Four belt-driven slides in a laboratory robot each need a part that presses an endless GT2 belt, 6 mm wide and 1.4 mm thick, against a flat lug on the slide, so that the slide follows the belt without slipping under a pull of up to 64 N. The lug is 12 mm long along the belt and at least 16 mm wide across it, with two M3 threads 10 mm apart, one on each side of the belt's centre line. The part sits on the toothed side, between two belt runs that are as little as 12.2 mm apart, and 800 are needed a year.

A flat plate is enough here: 12 × 17 mm, laser-cut from 2 mm aluminium 5052-H32 and tumbled so that no edge cuts the belt. It is as long as the lug, and its two 3.4 mm holes leave the 6 mm belt free between the screws.

With 200 N in each screw and a friction of 0.2 on both faces, the belt holds 2 × 0.2 × 400 = 160 N, 2.5 times the pull. The plate then bends under 200 × 3.5 = 700 N mm. Its section of 12 × 2²/6 = 8 mm³ gives 88 MPa, under half the yield stress. At 1 mm the stress would be four times as high, and the plate would bow.

Plate and button heads together stand 3.6 mm high, well inside the 12.2 mm between the runs.

The part in CadQuery (millimetres):

```python
"""Belt clamp."""

import cadquery as cq

clear = {2: 2.4, 2.5: 2.9, 3: 3.4, 4: 4.5, 5: 5.5, 6: 6.6}
light = 2
saddle_t = 16
clamp_l = 12
clamp_span = 10


def make_belt_clamp():
    return (
        cq.Workplane("XY")
        .box(clamp_l, saddle_t + 1, light, centered=(True, True, False))
        .edges("|Z")
        .fillet(1.5)
        .faces(">Z")
        .workplane(origin=(0, 0, 0))
        .pushPoints([(0, -clamp_span / 2), (0, clamp_span / 2)])
        .hole(clear[3])
    )


result = make_belt_clamp()
```
